This is the body of a low beam on which a doner robot's cutter column slides. Coordinates: x from the middle, y to the rear, z from the underside.

- Slide bed, 140 wide and 10 thick, y −396 to 93, with a window through it at x ±27, y −285 to −70: M5 screws from below at x ±20, y −300 and 65.
- End block, 146 wide, y −408 to −396: M5 from below at x ±40, y −402.
- Carriage, 152 wide, underside at z 40: crosses both sides from y −356 to 9.
- Cabinet, y 100 to 400, stands at z 78: M5 at x ±62, y 130 and 370.
- Frame: M6 at x ±20, y −55; M5 into the right side at y 318 and 372, z 18 and 60; a cable bush for a 12 mm hole at y 345, z 45.
- M12 feet at (20, −365) and (0, 360).
- Load: a 28 kg column. Wash water must run out.
- 150 a year.

One sheet of 2 mm 304, laser-cut and folded, gives floor and walls without a seam. It is 150 wide, which leaves 146 between the walls: just the width of the end block, with no play. A folded width varies by some tenths, so the drawing asks for 146 to 146.6 inside, and the end block's designer is asked for a block of 146 at most.

The walls have two heights. Up to y 100 they are 38 high, and the carriage passes 2 mm above them. Behind that they rise to 78 and turn 24 mm inward, as ledges for the cabinet. The rear edge folds up and closes the end, but for a 2 mm slit at each side.

The cabinet's and side screws enter where a spanner hardly reaches, so those holes take pressed-in M5 nuts. The feet get 13 mm holes. Four 8 mm drains lie behind the bed, at x ±60, y 115 and 300, where the floor is open. Under the bed's window water would stand up to 10 mm deep, so two more 8 mm drains lie there, at x 0, y −275 and −80.

CAD program (CadQuery, mm):

```python
"""Beam channel."""

import cadquery as cq

SIDES = (-1, 1)
CLEAR = {3: 3.4, 4: 4.5, 5: 5.5, 6: 6.6}  # ISO 273 clearance holes
CLINCH = {3: 4.2, 4: 5.4, 5: 6.4}  # holes for self-clinching nuts

BEARER_Y = 55  # the frame's M6 bolts lie at y = -55
TIE_Y = 345
TIE_Z = 105
TIE_BOLTS = [(TIE_Y + i * 27, z) for i in SIDES for z in (78, 120)]  # y, z; this z and TIE_Z are heights above the bench, where the underside lies at BEAM_Z
GROMMET_D = 12
BEAM_Z = 60
BEAM_W = 150  # the drawing asks for 146 to 146.6 between the walls, to take the end block
BEAM_H = 78
BEAM_T = 2
BEAM_FRONT, BEAM_REAR, BEAM_STEP = -408, 400, 100
BEAM_WALL = 38
BEAM_LIP = 24
DRAINS = [(i * 60, y) for i in SIDES for y in (115, 300)] + [(0, y) for y in (-275, -80)]  # behind the bed, and under its window
FEET = [(20, -365), (0, 360)]
END_T = 12
END_BOLTS = [(i * 40, BEAM_FRONT + END_T / 2) for i in SIDES]
CABINET_BOLTS = [(i * 62, y) for i in SIDES for y in (130, 370)]
BED_BOLTS = [(i * 20, y) for i in SIDES for y in (-300, 65)]
TIE_BED_BOLTS = [(i * 20, -BEARER_Y) for i in SIDES]


def block(width, y0, y1, z0, z1):
    """A block centred on x = 0."""
    return cq.Workplane("XY", origin=(0, y0, z0)).box(width, y1 - y0, z1 - z0, centered=(True, False, False))


half, end = BEAM_W / 2, BEAM_REAR - 2 * BEAM_T

# the folded section: open between the lips, with low walls and no lips in front of the step
channel = (
    block(BEAM_W, BEAM_FRONT, end, 0, BEAM_H)
    .edges("|Y")
    .fillet(2 * BEAM_T)
    .faces("<Y or >Y")
    .shell(-BEAM_T)
    .cut(block(BEAM_W - 2 * BEAM_LIP, BEAM_FRONT - 1, end + 1, BEAM_WALL, BEAM_H + 1))
    .cut(block(BEAM_W + 2, BEAM_FRONT - 1, BEAM_STEP, BEAM_WALL, BEAM_H + 1))
)

# the rear flange, folded up from the floor
flange = (
    cq.Workplane("YZ")
    .moveTo(end, 0)
    .tangentArcPoint((BEAM_REAR, 2 * BEAM_T), tangent=(0, 1, 0), relative=False)
    if False
    else cq.Workplane("YZ")
    .moveTo(end, 0)
    .radiusArc((BEAM_REAR, 2 * BEAM_T), -2 * BEAM_T)
    .lineTo(BEAM_REAR, BEAM_H)
    .lineTo(BEAM_REAR - BEAM_T, BEAM_H)
    .lineTo(BEAM_REAR - BEAM_T, 2 * BEAM_T)
    .radiusArc((end, BEAM_T), BEAM_T)
    .close()
    .extrude(half - 2 * BEAM_T, both=True)
)
channel = channel.union(flange)

# holes in the floor
floor = cq.Workplane("XY")
for points, d in (
    (BED_BOLTS + END_BOLTS, CLEAR[5]),
    (TIE_BED_BOLTS, CLEAR[6]),
    (FEET, 13),
    (DRAINS, 8),
):
    channel = channel.cut(floor.pushPoints(points).circle(d / 2).extrude(BEAM_T))

# holes in the lips
lips = cq.Workplane("XY", origin=(0, 0, BEAM_H))
channel = channel.cut(lips.pushPoints(CABINET_BOLTS).circle(CLINCH[5] / 2).extrude(-BEAM_T))

# holes in the right wall
wall = cq.Workplane("YZ", origin=(half, 0, -BEAM_Z))
channel = channel.cut(wall.pushPoints(TIE_BOLTS).circle(CLINCH[5] / 2).extrude(-BEAM_T))
channel = channel.cut(wall.pushPoints([(TIE_Y, TIE_Z)]).circle(GROMMET_D / 2).extrude(-BEAM_T))

result = channel
```
